- Last gear and output shaft of a model servo, in one; 1.52 N m at stall, 200 degrees of swing, greased. 100,000 a year.
- Datum: its own axis, z 0 at the underside of the lower bearing.
- Lower bearing 6 x 10 x 2.5, z 0 to 2.5; its inner ring sits on a fixed post. Upper bearing, same size, z 8.9 to 11.4, held in the cover by its outer ring.
- Driven 3.4:1 by a pinion 11 mm away: 10 teeth, module 0.5, 25 degrees, shift +0.25, z 1.6 to 6.4. On that axis also turn a 16.5 mm wheel below z -0.5, a 4.4 mm pinion up to z 1.4 and a 15.1 mm wheel, z 6.4 to 8.4.
- Side walls 9 mm from the axis.
- Feedback shaft from below: tongue 3 x 1.85, split by a 0.6 mm slit into two springy halves, tip at z 4.3, no play allowed.
- Carries a 2 x 6 hardened stop pin at radius 6.3, top at z 8.4, 241 N.
- Horn: 25-tooth spline, 5.9 across, M3 screw, shaft end at z 17.

At stall the teeth carry 1.52 / 0.0085 = 179 N. With a 4.3 mm face the root stress is about 260 MPa, and brass C360 yields at 310, so brass will do and it cuts fast. The blank is turned from both ends, then the 34 teeth are hobbed and the spline broached.

The lower bearing's outer ring presses into a 15 mm skirt below the teeth and 0.9 mm on into the gear's body, so the fixed post and the feedback shaft can enter from underneath. A relief above the seat keeps the inner ring free. The slot is 1.8 mm wide, so the tongue springs in with 0.05 mm of squeeze.

The teeth are topped to 17.6 mm to clear the walls. Their lower ends are chamfered, because the small pinion's tips come right up to that diameter. A 6.5 mm collar sets the shaft's end play under the upper bearing and passes the wheel beside it by 0.2 mm. A neck below the spline lets the broach run out. The stop pin has a blind reamed hole.

The part in build123d (millimetres):

```python
"""Output gear."""

from math import acos, cos, degrees, pi, radians, sin, tan
from build123d import *

SEAT_LEAD = 0.15
STAGES = [(0.3, 9, 54), (0.3, 12, 49), (0.4, 10, 36), (0.5, 10, 34)]
FORMS = [(20, 0.45, -0.45), (20, 0.35, -0.18), (25, 0.15, -0.15), (25, 0.25, -0.25)]
BACKLASH = [(0, 0.09), (0.04, 0.04), (0.03, 0.05), (0.02, 0.03)]  # off pinion and wheel: 0.6 degrees at the horn, 0.9 with the play of the pins
LARGEST_TIP = 17.6  # the output gear is topped to clear the case
END_PLAY = 0.25
FACE_GAP = 0.5
BORE_CHAMFER = 0.1
SEAT_T = (0.8, 1.5, 2)
PINION_L = (1.9, 2.75, 4.8)
COLLAR_H = 0.2
GEAR_1_Z = 25.5
BRIM_Z = GEAR_1_Z + SEAT_T[0] + FACE_GAP
GEAR_3_Z = GEAR_1_Z + SEAT_T[0] + PINION_L[0]
WHEEL_3_Z = GEAR_3_Z + COLLAR_H + PINION_L[2]
OUTPUT_Z, OUTPUT_L = BRIM_Z, 17
SKIRT_D, SKIRT_H, OUTPUT_T, TOOTH_CHAMFER = 15, 1.6, 4.3, 0.4  # the skirt holds the lower bearing below the mesh
OUTPUT_FACE = SKIRT_H + OUTPUT_T
BEARING_BORE = 6
BEARING_D = 10
BEARING_W = 2.5
RELIEF_D = 9
RELIEF_H = 0.2
SEAT_D = BEARING_D - 0.005
JOURNAL_D = BEARING_BORE - 0.008
JOURNAL_LEAD = 0.2
UPPER_BEARING_Z = WHEEL_3_Z + SEAT_T[2] + FACE_GAP
SHAFT_COLLAR_D, SHAFT_COLLAR_TOP = 6.5, UPPER_BEARING_Z - END_PLAY - OUTPUT_Z
SPLINE_TEETH, SPLINE_D, SPLINE_ROOT, SPLINE_LAND, SPLINE_L, SPLINE_LEAD = 25, 5.9, 5.4, 0.1, 3.6, 0.35  # 25T servo horn spline
SPLINE_NECK_D, SPLINE_NECK_L = 5.2, 0.7  # groove in which the broach runs out
HORN_THREAD, HORN_TAP_DRILL, HORN_THREAD_L, HORN_DRILL_L, HORN_SINK_D = 3, 2.5, 6, 7.5, 3.4
SLOT_L, SLOT_W, SLOT_DEPTH, SLOT_LEAD = 4.4, 1.8, 1.8, 0.2
STOP_R = 6.3
STOP_PIN_L = 6
STOP_PIN_OUT = 2.5
STOP_HOLE, STOP_DRILL, STOP_DRILL_L = 1.98, 1.9, 4  # reamed for the dowel
ON_FLOOR = (Align.CENTER, Align.CENTER, Align.MIN)
HANGING = (Align.CENTER, Align.CENTER, Align.MAX)


def up(z, x=0, y=0):
    """Sketch plane for a feature that grows upward."""
    return Plane(origin=(x, y, z), x_dir=(1, 0, 0), z_dir=(0, 0, 1))


def down(z, x=0, y=0):
    """Sketch plane for a feature that grows downward."""
    return Plane(origin=(x, y, z), x_dir=(1, 0, 0), z_dir=(0, 0, -1))


def tip_diameter(form):
    module, teeth, shift, *_ = form
    return min(module * (teeth + 2 + 2 * shift), LARGEST_TIP)


def wheel_form(stage):
    return STAGES[stage][0], STAGES[stage][2], FORMS[stage][2], FORMS[stage][0], BACKLASH[stage][1]


def gear_outline(form, thinner=0, tip_d=None, root_d=None):
    """Involute spur gear with a tooth on +X. The root fillets that the hob leaves aren't drawn"""
    module, teeth, shift, pressure_angle, backlash = form
    pitch_r, alpha = module * teeth / 2, radians(pressure_angle)
    base_r = pitch_r * cos(alpha)
    tip_r = (tip_d or tip_diameter(form)) / 2
    root_r = root_d / 2 if root_d else pitch_r + module * (shift - 1.25)
    foot_r = max(base_r, root_r)
    thickness = module * (pi / 2 + 2 * shift * tan(alpha)) - backlash - thinner

    def flank(r, centre, side):
        roll = acos(min(base_r / r, 1))
        turn = centre + side * (thickness / (2 * pitch_r) + tan(alpha) - alpha - tan(roll) + roll)
        return Vector(r * cos(turn), r * sin(turn))

    radii = [foot_r + (tip_r - foot_r) * (k / 4) ** 1.5 for k in range(5)]
    edges, step = [], 2 * pi / teeth
    for centre in (k * step for k in range(teeth)):
        for side in (-1, 1):
            edges.append(Edge.make_spline([flank(r, centre, side) for r in radii]))
            if root_r < foot_r:
                edges.append(Edge.make_line(flank(root_r, centre, side), flank(foot_r, centre, side)))
        edges.append(Edge.make_three_point_arc(flank(tip_r, centre, -1), flank(tip_r, centre, 0), flank(tip_r, centre, 1)))
        edges.append(Edge.make_three_point_arc(flank(root_r, centre, 1), flank(root_r, centre + step / 2, 0), flank(root_r, centre + step, -1)))
    return Face(Wire(edges))


def wheel_outline(stage):
    return gear_outline(wheel_form(stage))


def spline_corners(press=0):
    """The serration, anticlockwise from the groove on +X: straight flanks, with a land at each root and crest."""
    tip_r, root_r, step = (SPLINE_D - press) / 2, (SPLINE_ROOT - press) / 2, 360 / SPLINE_TEETH
    land = degrees(SPLINE_LAND / SPLINE_D)
    tooth = [(root_r, land), (tip_r, step / 2 - land), (tip_r, step / 2 + land), (root_r, step - land)]
    return [Vector(r, 0).rotate(Axis.Z, k * step + angle) for k in range(SPLINE_TEETH) for r, angle in tooth]


def spline_outline(press=0):
    corners = spline_corners(press)
    with BuildSketch() as outline:
        with BuildLine():
            for k, (start, end) in enumerate(zip(corners, corners[1:] + corners[:1])):
                if k % 2:
                    RadiusArc(start, end, -start.length)
                else:
                    Line(start, end)
        make_face()
    return outline.sketch


teeth, spline, spline_z = wheel_outline(3), spline_outline(), OUTPUT_L - SPLINE_L
recess_top, tip_r, point_slope = BEARING_W + RELIEF_H, tip_diameter(wheel_form(3)) / 2, tan(radians(31))
with BuildPart() as gear:
    Cylinder(SKIRT_D / 2, SKIRT_H, align=ON_FLOOR)
    with BuildSketch(up(SKIRT_H)):
        add(teeth)
    extrude(amount=OUTPUT_T)
    # The lower ends of the teeth are chamfered to clear pinion 1
    with BuildSketch(Plane.XZ):
        Polygon((tip_r - TOOTH_CHAMFER, SKIRT_H), (tip_r + 0.1, SKIRT_H), (tip_r + 0.1, SKIRT_H + TOOTH_CHAMFER + 0.1), align=None)
    revolve(axis=Axis.Z, mode=Mode.SUBTRACT)
    with Locations((0, 0, OUTPUT_FACE)):
        Cylinder(SHAFT_COLLAR_D / 2, SHAFT_COLLAR_TOP - OUTPUT_FACE, align=ON_FLOOR)
        Cylinder(JOURNAL_D / 2, spline_z - SPLINE_NECK_L - OUTPUT_FACE, align=ON_FLOOR)
    chamfer(gear.edges().sort_by(Axis.Z)[-1], JOURNAL_LEAD)
    with Locations((0, 0, spline_z)):
        Cylinder(SPLINE_NECK_D / 2, SPLINE_NECK_L, align=HANGING)
    with BuildSketch(up(spline_z)):
        add(spline)
    extrude(amount=SPLINE_L)
    with BuildSketch(Plane.XZ):
        Polygon((SPLINE_D / 2 - SPLINE_LEAD, OUTPUT_L), (SPLINE_D / 2 + 0.1, OUTPUT_L - SPLINE_LEAD - 0.1), (SPLINE_D / 2 + 0.1, OUTPUT_L), align=None)
    revolve(axis=Axis.Z, mode=Mode.SUBTRACT)
    # Seat of the lower bearing, relieved over its inner ring, and the blind hole that is tapped M3 for the horn screw
    with BuildSketch(Plane.XZ):
        seat_r, relief_r, drill_r, thread_r = SEAT_D / 2, RELIEF_D / 2, HORN_TAP_DRILL / 2, HORN_THREAD / 2
        Polygon((0, 0), (seat_r + SEAT_LEAD, 0), (seat_r, SEAT_LEAD), (seat_r, BEARING_W), (relief_r, BEARING_W), (relief_r, recess_top), (0, recess_top), align=None)
        Polygon((0, OUTPUT_L - HORN_DRILL_L - drill_r * point_slope), (drill_r, OUTPUT_L - HORN_DRILL_L), (drill_r, OUTPUT_L - HORN_THREAD_L), (thread_r, OUTPUT_L - HORN_THREAD_L),
                (thread_r, OUTPUT_L - HORN_SINK_D / 2 + thread_r), (HORN_SINK_D / 2, OUTPUT_L), (0, OUTPUT_L), align=None)
    revolve(axis=Axis.Z, mode=Mode.SUBTRACT)
    # Drive slot of the potentiometer, with its lead-in
    with BuildSketch(up(recess_top)):
        SlotOverall(SLOT_L, SLOT_W)
    extrude(amount=SLOT_DEPTH, mode=Mode.SUBTRACT)
    with BuildSketch(up(recess_top)):
        SlotOverall(SLOT_L + 2 * SLOT_LEAD, SLOT_W + 2 * SLOT_LEAD)
    extrude(amount=SLOT_LEAD, taper=45, mode=Mode.SUBTRACT)
    # Blind hole of the stop pin, under a tooth
    with Locations((-STOP_R, 0, OUTPUT_FACE)):
        CounterSinkHole(STOP_HOLE / 2, STOP_HOLE / 2 + BORE_CHAMFER, depth=STOP_PIN_L - STOP_PIN_OUT, counter_sink_angle=90)
        Hole(STOP_DRILL / 2, STOP_DRILL_L)
    with Locations(down(OUTPUT_FACE - STOP_DRILL_L, -STOP_R)):
        Cone(STOP_DRILL / 2, 0, STOP_DRILL / 2 * point_slope, align=ON_FLOOR, mode=Mode.SUBTRACT)

result = gear.part
```
